We need the rear half of a four-pole, 1250 A contact deck. Depths run from the terminals' mid-plane; poles lie at ±60 and ±180 from the middle.

- Eight copper terminals, 80 x 7.94 mm, leave above and below. Each has M6 screws at ±20 from its pole, 57 from the centre line. A fault pushes a pad sideways with 1200 N, 78.5 mm beyond them.
- The lid meets the terminals' front faces; six M6 bolts at 0 and ±120, heights ±57.
- The carrier's spine, 34 x 7.4 mm and 49 mm wide through pole 4, slides 24 mm right to open, with 2.5 mm overrun each way. Its towers, 78 x 33 mm, reach 24.8 mm back. Closed, they are centred on the poles, but the outer ends of the first and last stand 36 mm from their poles, not 39. Its 59 mm tail leaves right, centred at -5.
- Its contact bridges reach heights ±35, 11.9 mm back. Open, each pole has four gaps, centred 13.5 mm left and 38.5 mm right of it, 27 to 35 mm above and below the centre line.
- Three rubber stops, 18 x 33 x 8 mm, 72 mm right of poles 1 to 3, lie 4 to 12 mm back. Each is an H: two bars, 6 x 33 mm, joined by a web 6 mm long and 10 mm high.
- End plates at -229 and 245: M6 bolts 19 mm back, 8 mm locating holes 7 mm back, heights ±57.
- At depth 30, barriers' tabs, 20 x 4 x 2 mm, enter behind the stops, heights ±32.

Arc gas must leave rearward. 12 kV impulse, 50 °C air; 3,000 a year.

The base has to hold live copper, guide the carrier and lead arc gas away. Compression-moulded BMC, a glass-filled polyester, insulates and takes all these shapes in one mould with side cores at the ends. It has 1° of draft, and at least 0.5° in the nut slots and the lid's bolt holes.

The terminals are sunk flush, so the lid closes on one plane. Their screws enter brass inserts moulded into the base. In a fault each takes about 1200 N x 78.5 / 40 = 2.4 kN, or 17 MPa on average over its 9 x 15 mm.

Each of the first three chambers is 108 mm long: 78 of tower, 24 of stroke and 5 of overrun need 107. The last ends 63 mm right of its pole. Its tower needs 36 + 24 + 2.5 = 62.5, but in a chamber of just that size the draft would make the tower strike the end wall 0.13 mm before the overrun ends. At 63 mm it clears the wall by 0.37 mm, and 2 mm of end wall is left. In the lid, 62.5 mm would clear the same tower by less than 0.01 mm, so the lid's designer is asked to end that chamber at 63 mm too. The 12 mm walls between chambers thin to 6 mm where the rubber stops sit astride them.

At each break stand four baffles, 2.8 mm thick and 11 mm high. Gas passes them to a 3 x 14 mm vent in the back.

Fins reach ±98 between the pads. Ribs 4 mm high and an end lip of 6 mm enter the lid, which holds gas in and lengthens the creepage path.

The part in FreeCAD (millimetres):

```python
"""Deck base. It lies joint face forward, so y runs down. z runs back from the joint face, 3.97 in front of the terminals' mid-plane."""

import math
import FreeCAD as App
import Part
from FreeCAD import Vector


def sizes(**named):
    """The sizes of one feature, by name."""
    return type("Sizes", (), named)


COPPER = 7.94  # 5/16 in strip for pads of 8
DRAFT = 1
CLEAR = {3: 3.4, 4: 4.5, 5: 5.5, 6: 6.6, 8: 9, 10: 11}
SLIP = 0.3
LOOSE = 0.5
LEAD = 0.5
PITCH = 120
POLES = [PITCH * (k - 1.5) for k in range(4)]
BARRIERS = [x + PITCH / 2 for x in POLES[:3]]
PAD_WIDTH = 80
FINGERS = [(-PAD_WIDTH / 2, -19), (13, 33)]
FINGER_TIP = 27
CLAMP_V, CLAMP_X = 57, 20  # the row of terminal screws and deck bolts
STROKE = 24
BRIDGE_X = 26
BRIDGE_WIDTH = 12
SPINE_V = 17
TOWER_X = 39
TOWER_END = 36
TAIL_SCREW_V = 20
TAIL_EDGE = 9.5
TAIL_V = TAIL_SCREW_V + TAIL_EDGE
DECK_LEFT, DECK_RIGHT, DECK_V, DECK_H, DECK_WALL, DECK_CORNER = -229, 245, 70, 30, 4, 3
CHAMBER_LEFT, CHAMBER_RIGHT, CHAMBER_V, CHAMBER_CORNER, GUIDE_PLAY = -42, 66, 44, 2, 0.35
CLAMP_ROW = sizes(reach=48, first=30, last=46, web=20)  # cored to each side of a pole, and less far at the deck's ends
FIN_V, FIN, END_FIN, FIN_CORNER = 98, 5, 7, 2
LIP, LIP_HEIGHT = 3, 6
RIB, RIB_HEIGHT, RIB_X, RIB_V, RIB_LENGTH = 3, 4, 72, 32, 24
INSERT = sizes(d=9, length=15)  # blind, and moulded in
INSERT_WAIST = sizes(d=8, length=3)
DECK_SPIGOT = sizes(d=8, play=0.15, length=2.4, h=7)  # two on each end of a base, so far behind the terminal plane
END_BOLT_H, END_BOLT_DEPTH, END_NUT_WALL = 19, 15, 6
NUT_SLOTS = [sizes(length=7.5, width=10.5), sizes(length=2.1, width=12.5)]
TIE_NUT_DEPTH = 10
TIE_NUT_POCKET = 16
TIE_HOLE = sizes(joint=7.1, outside=6.4)
OVERRUN = 2.5
BUFFER = sizes(length=PITCH - STROKE - 2 * TOWER_X, web=10, waist=6, thick=8, bulge=1.5, corner=0.5)
BUFFERS = [x + (PITCH + STROKE) / 2 for x in POLES[:-1]]
BREAKS = [((edge + s * BRIDGE_X + STROKE - BRIDGE_WIDTH / 2) / 2, side * (FINGER_TIP + CHAMBER_V) / 2)
          for (_, edge), s in zip(FINGERS, (-1, 1)) for side in (1, -1)]
BAFFLE = sizes(count=4, pitch=7, thick=2.8, height=11)
VENT = sizes(width=3, length=14, corner=1)
BARRIER = sizes(thick=2, tab=20, reach=4)
SHAFT_V = -5
WASHERS = {4: sizes(d=9), 6: sizes(d=12), 8: sizes(d=16)}  # ISO 7089
SIDES = (1, -1)


def rounded(x, y, length, width, z, radius):
    """The wire of a rectangle with round corners, centred on x, y at height z."""
    a, b = length / 2 - radius, width / 2 - radius
    corners = [(a, b, 0), (-a, b, 90), (-a, -b, 180), (a, -b, 270)]
    arcs = [Part.makeCircle(radius, Vector(x + dx, y + dy, z), Vector(0, 0, 1), angle, angle + 90)
            for dx, dy, angle in corners]
    edges = []
    for arc, after in zip(arcs, arcs[1:] + arcs[:1]):
        edges += [arc, Part.makeLine(arc.valueAt(arc.LastParameter), after.valueAt(after.FirstParameter))]
    return Part.Wire(edges)


def drafted(x, y, length, width, start, end, radius=0, draft=DRAFT):
    """A block centred on x, y that narrows by the draft from height start to height end."""
    height = abs(end - start)
    inset = height * math.tan(math.radians(draft))
    if radius:
        return Part.makeLoft([rounded(x, y, length, width, start, radius),
                              rounded(x, y, length - 2 * inset, width - 2 * inset, end, radius - inset)], True, True)
    a, b = length / 2, width / 2
    block = Part.makeWedge(-a, 0, -b, inset - b, inset - a, a, height, b, b - inset, a - inset)
    turn = App.Rotation(Vector(1, 0, 0), 90 if end > start else -90)
    return block.transformed(App.Placement(Vector(x, y, start), turn).toMatrix())


def trimmed(shape):
    """The shape without what stands out past the deck's left end."""
    return shape.cut(Part.makeBox(2 * END_FIN, 3 * FIN_V, 3 * DECK_H,
                                  Vector(DECK_LEFT - 2 * END_FIN, -1.5 * FIN_V, -1.5 * DECK_H)))


def chamber(floor, right):
    """The room of one pole, with a comb of baffles standing on its floor at each of the four breaks."""
    room = drafted((CHAMBER_LEFT + right) / 2, 0, right - CHAMBER_LEFT, 2 * CHAMBER_V, 0, floor, CHAMBER_CORNER)
    baffles = [drafted(x + BAFFLE.pitch * (k - (BAFFLE.count - 1) / 2), y,
                       BAFFLE.thick, CHAMBER_V - FINGER_TIP + 2 * LOOSE, floor, floor - BAFFLE.height)
               for x, y in BREAKS for k in range(BAFFLE.count)]
    return room.cut(baffles)


def chambers(part, depth, guide):
    """The last chamber is shorter, since no rubber stop stands at its right; the three walls between chambers are notched for the stops, from the carrier's guide on."""
    part = part.cut([drafted(x, 0, BUFFER.length, BUFFER.web + 2 * BUFFER.corner, guide, guide + BUFFER.thick)
                     for x in BUFFERS])
    part = part.cut([drafted(x + s * (BUFFER.length + BUFFER.waist) / 2, 0, BUFFER.length, 2 * SPINE_V,
                             guide, guide + BUFFER.thick + BUFFER.bulge, BUFFER.corner)
                     for x in BUFFERS for s in SIDES])
    # LOOSE keeps the last chamber's drafted end wall clear of the tower
    for poles, right in ((POLES[:-1], CHAMBER_RIGHT), (POLES[-1:], TOWER_END + STROKE + OVERRUN + LOOSE)):
        room = chamber(depth - DECK_WALL, right)
        for x in poles:
            part = part.cut(room.translated(Vector(x, 0, 0)))
    return part


def deck_half(depth, webs, tie_pocket, tie_depth):
    """What base and lid share, from the joint face at z = 0 outward; webs are the places of walls left under the terminal screws."""
    lean = depth * math.tan(math.radians(DRAFT))
    bolt_z = depth - DECK_H + END_BOLT_H
    ends = [(end, s * CLAMP_V, way) for end, way in ((DECK_LEFT, 1), (DECK_RIGHT, -1)) for s in SIDES]
    ties = [(x, s * CLAMP_V) for x in BARRIERS for s in SIDES]
    corners = [(-DECK_V, 0), (DECK_V, 0), (DECK_V - lean, depth), (lean - DECK_V, depth), (-DECK_V, 0)]
    section = Part.Face(Part.makePolygon([Vector(DECK_LEFT, y, z) for y, z in corners]))
    part = section.extrude(Vector(DECK_RIGHT - DECK_LEFT, 0, 0))
    part = part.makeFillet(DECK_CORNER, [e for e in part.Edges
                                         if e.CenterOfMass.z > depth - 0.01 and e.BoundBox.XLength > 1])
    # Fins between the pads, and one against the left end plate
    fins = [drafted(x, 0, FIN, 2 * FIN_V, 0, depth, FIN_CORNER) for x in BARRIERS]
    fins.append(trimmed(drafted(DECK_LEFT, 0, 2 * END_FIN, 2 * FIN_V, 0, depth, FIN_CORNER)))
    part = part.fuse(fins).removeSplitter()
    # Slots for the captive nuts and their washers; side cores form the flat ends and their bolt holes
    for slot in NUT_SLOTS:
        part = part.cut([drafted(x + way * (END_NUT_WALL + (slot.length - SLIP) / 2), v, slot.length, slot.width,
                                 depth, bolt_z - WASHERS[6].d / 2, draft=DRAFT / 2)
                         for x, v, way in ends])
    part = part.cut([Part.makeCylinder(CLEAR[6] / 2, END_BOLT_DEPTH, Vector(x, v, bolt_z), Vector(way, 0, 0))
                     for x, v, way in ends])
    # Tie bolts
    part = part.cut([Part.makeCone(TIE_HOLE.joint / 2, TIE_HOLE.outside / 2, depth, Vector(x, y, 0))
                     for x, y in ties])
    tie_floor = tie_pocket / 2 - tie_depth * math.tan(math.radians(DRAFT))
    part = part.cut([Part.makeCone(tie_floor, tie_pocket / 2, tie_depth, Vector(x, y, depth - tie_depth))
                     for x, y in ties])
    # Pockets for the pole barriers' tabs
    part = part.cut([drafted(x, s * RIB_V, BARRIER.thick + LOOSE, BARRIER.tab + 2 * LOOSE,
                             depth, depth - BARRIER.reach - LOOSE, LOOSE)
                     for x in BUFFERS for s in SIDES])
    # Cored clamp rows
    cores = []
    for x in POLES:
        edges = [-(CLAMP_ROW.first if x == POLES[0] else CLAMP_ROW.reach),
                 *[web - s * CLAMP_ROW.web / 2 for web in webs for s in SIDES],
                 CLAMP_ROW.last if x == POLES[-1] else CLAMP_ROW.reach]
        for s in SIDES:
            for left, right in zip(edges[::2], edges[1::2]):
                if right > left:
                    cores.append(drafted(x + (left + right) / 2, s * (CHAMBER_V + DECK_V) / 2,
                                         right - left, DECK_V - CHAMBER_V - 2 * DECK_WALL,
                                         0, depth - DECK_WALL, DECK_CORNER))
    return part.cut(cores)


INSERTS = [(x + a * CLAMP_X, b * CLAMP_V) for x in POLES for a in SIDES for b in SIDES]


def insert_body():
    """Two knurled bands, and a waist that keys the insert into the moulding."""
    band = (INSERT.length - INSERT_WAIST.length) / 2
    waist = Part.makeCylinder(INSERT_WAIST.d / 2, INSERT_WAIST.length, Vector(0, 0, band))
    return waist.fuse([Part.makeCylinder(INSERT.d / 2, band, Vector(0, 0, z)) for z in (0, INSERT.length - band)])


def deck_spigot():
    part = Part.makeCylinder((DECK_SPIGOT.d - DECK_SPIGOT.play) / 2, DECK_SPIGOT.length)
    return part.makeChamfer(LEAD, [e for e in part.Edges if e.CenterOfMass.z > DECK_SPIGOT.length - 0.01])


depth, knurled, spigot = DECK_H + COPPER / 2, insert_body(), deck_spigot()
part = deck_half(depth, [-CLAMP_X, CLAMP_X], TIE_NUT_POCKET, TIE_NUT_DEPTH)
# Ribs and a lip reach into the lid: they hold the arc gas in and lengthen the creepage
ribs = [drafted(x + RIB_X, s * RIB_V, RIB, RIB_LENGTH, 0, -RIB_HEIGHT, RIB / 3) for x in POLES[:-1] for s in SIDES]
lip = trimmed(drafted(DECK_LEFT, 0, 2 * LIP, 2 * FIN_V, 0, -LIP_HEIGHT))
part = part.fuse(ribs + [lip]).removeSplitter()
# Seats of the terminals with their inserts, and the carrier's guide
part = part.cut([drafted(x, s * CLAMP_V, PAD_WIDTH + 2 * SLIP, DECK_V - CHAMBER_V + DECK_WALL, 0, COPPER)
                 for x in POLES for s in SIDES])
part = part.cut(drafted((POLES[0] + POLES[-1]) / 2, 0, POLES[-1] - POLES[0], 2 * (SPINE_V + GUIDE_PLAY), 0, COPPER))
part = part.cut(drafted((POLES[-1] + DECK_RIGHT + DECK_WALL) / 2, -SHAFT_V,
                        DECK_RIGHT + DECK_WALL - POLES[-1], 2 * (TAIL_V + GUIDE_PLAY), 0, COPPER))
part = part.cut([knurled.translated(Vector(x, y, COPPER)) for x, y in INSERTS])
# Spigots locate it in the two end plates
spigots = []
for x, way in ((DECK_LEFT, -1), (DECK_RIGHT, 1)):
    for s in SIDES:
        place = App.Placement(Vector(x, s * CLAMP_V, COPPER / 2 + DECK_SPIGOT.h),
                              App.Rotation(Vector(0, 1, 0), way * 90))
        spigots.append(spigot.transformed(place.toMatrix()))
part = part.fuse(spigots)
# Vents between the baffles, facing away from the operator
part = part.cut([drafted(x + dx, y, VENT.width, VENT.length, depth, depth - 2 * DECK_WALL, VENT.corner)
                 for x in POLES for dx, y in BREAKS])
part = chambers(part, depth, COPPER)

result = part.removeSplitter()
Part.show(result)
```
